A gear motor must drive a toothed track through this pulley; on the robot's other side the same piece just idles. All x values are from the robot's middle, along the pulley's axis.

- Motor shaft: 8 mm, ends at x = 156, with a 3 mm cross pin, 16 mm long, at x = 150. It turns at 99 rpm with 0.94 N m, and 2.2 N m in a jam. Its seals must not take the track's pull.
- Track: L-section timing belt, 9.525 mm pitch, x 158.6 to 184. Its rollers have 22 teeth and should turn at about 54 rpm.
- Inner nylon bush: x 141 to 156.5, bore 17.5 mm at its outer end, with 0.6° draft.
- Outer nylon bush: bore 13.2 mm, to x = 199.5; a thrust washer lies against the pulley from x = 187.

It runs wet, in chlorinated water with grit. 12,000 a year.

The ratio settles the teeth: 22 × 54 / 99 = 12, a pitch radius of 18.2 mm. At 2.2 N m the track then pulls 121 N.

That pull must not reach the motor's seals. The pulley therefore runs in its own two bushes, on a 17 mm journal inside and a stub of about 12.7 mm outside. Its 9.4 mm bore clears the 8 mm shaft all round. Only the cross pin touches, in a 3.6 mm slot that passes torque but lets the shaft sit slightly off centre. The slot's mouth is flared, so the pin finds it blind.

Acetal runs well on wet nylon and hardly swells. The piece is injection moulded and parted at the inner end of its teeth. The rim is cored from both sides to a thin web, which keeps the walls even. The teeth span 27.7 mm, a little more than the track's width, with bevelled ends to lead it on.

The model, in build123d:

```python
"""Drive pulley. Its axis is Z, and its z is the robot's x, from the robot's middle."""

import math
from build123d import *

DRAFT = 0.6  # degrees
PITCH = 9.525
CORD, TOOTH, TOOTH_TIP, FLANK = 0.38, 1.9, 3.25, 20  # the L section: its cords above the wheels' tips; its teeth, and their flanks in degrees
HUB_TEETH, PULLEY_TEETH = 22, 12
HUB_R, PULLEY_R = (n * PITCH / math.tau for n in (HUB_TEETH, PULLEY_TEETH))
HUB_X = 127
HUB_L = 57.5
FLANGE_T = 2.5
STUB_D = 12.7
BUSH_X = 190.5
BUSH_L = 9
JOURNAL_D, JOURNAL_X, PULLEY_BORE = 17, 143, 9.4  # the pulley's slotted end; its bore clears the motor's shaft, so that the bushes take the track's pull
DRIVE_PIN_X = 150
DRIVE_SLOT = 3.6
BOSS_X = 156.5  # the inner bush's outer end


def slope(degrees):
    return math.tan(math.radians(degrees))


def across(x, y=0, z=0):
    """The plane square to the program's X at x, with y across and z up."""
    return Plane((x, y, z), x_dir=(0, 1, 0), z_dir=(1, 0, 0))


def level(z, x=0, y=0):
    return Plane((x, y, z), x_dir=(1, 0, 0), z_dir=(0, 0, 1))


def prism(plane, corners, length, draft=0):
    with BuildPart() as part:
        with BuildSketch(plane):
            Polygon(*corners, align=None)
        extrude(amount=length, dir=plane.z_dir, taper=draft)
    return part.part


def turned(profile):
    """A solid of revolution about Z from (radius, z) corners."""
    with BuildPart() as part:
        with BuildSketch(Plane.XZ):
            Polygon(*profile, align=None)
        revolve(axis=Axis.Z)
    return part.part


def tooth_gap(pitch_r, z0, z1):
    """One gap of a toothed wheel on +X; it widens from z0 to z1, for draft."""
    with BuildPart() as gap:
        for z, more in ((z0, 0), (z1, abs(z1 - z0) * slope(DRAFT))):
            root, half = pitch_r - CORD - TOOTH - 0.2 - more, TOOTH_TIP / 2 + 0.15 + 0.7 * more
            with BuildSketch(level(z)):
                Polygon((root, -half), (root + 4, -half - 4 * slope(FLANK)), (root + 4, half + 4 * slope(FLANK)), (root, half), align=None)
        loft(ruled=True)
    return gap.part


THRUST_X = HUB_X + HUB_L + FLANGE_T  # the rollers' and pulleys' outer shoulder
PULLEY_END = BUSH_X + BUSH_L - 0.5
PULLEY_X, PULLEY_LEAD = (BOSS_X + 0.3, HUB_X + HUB_L), 1  # its teeth, and their lead-in


def journal_r(x):
    """The radius of the pulley's inner journal, whose draft the inner bush shares."""
    return JOURNAL_D / 2 + (x - BOSS_X) * slope(DRAFT)


(x0, x1), lead, bore = PULLEY_X, PULLEY_LEAD, PULLEY_BORE / 2
mid, tip, hub, stub = (x0 + x1) / 2, PULLEY_R - CORD + 0.14, JOURNAL_D / 2, STUB_D / 2 + 0.07
slot, mouth = DRIVE_SLOT / 2, JOURNAL_X + 1.5
with BuildPart() as pulley:
    add(turned([(tip - 4.1, x0), (tip - lead, x0), (tip, x0 + lead), (tip - 0.28, x1 - lead), (tip - 0.28 - lead, x1), (tip - 4.3, x1), (tip - 4.5, mid + 1.4), (hub - 0.5, mid + 1.4), (hub - 0.7, THRUST_X),
                (stub, THRUST_X), (stub - 0.12, PULLEY_END - 0.6), (stub - 0.7, PULLEY_END), (4.3, PULLEY_END), (4, mid + 1.4), (0, mid + 1.4), (0, mid - 1.4), (bore, mid - 1.4), (bore + 0.27, JOURNAL_X + 0.5),
                (bore + 0.7, JOURNAL_X), (hub - 0.7, JOURNAL_X), (journal_r(JOURNAL_X + 0.6), JOURNAL_X + 0.6), (journal_r(mid - 1.4), mid - 1.4), (tip - 4.3, mid - 1.4)]))
    with PolarLocations(0, PULLEY_TEETH):
        add([tooth_gap(PULLEY_R, x0 + lead, end) for end in (x0 - 1, x1 + 1)], mode=Mode.SUBTRACT)
    half = [(slot + 2.5, mouth - 2.5), (slot + 0.09, mouth), (slot, DRIVE_PIN_X + 2.5)]  # slot for the drive pin, with a flared mouth that finds it
    add(prism(across(-JOURNAL_D), half + [(-y, z) for y, z in reversed(half)], 2 * JOURNAL_D), mode=Mode.SUBTRACT)

result = pulley.part
```
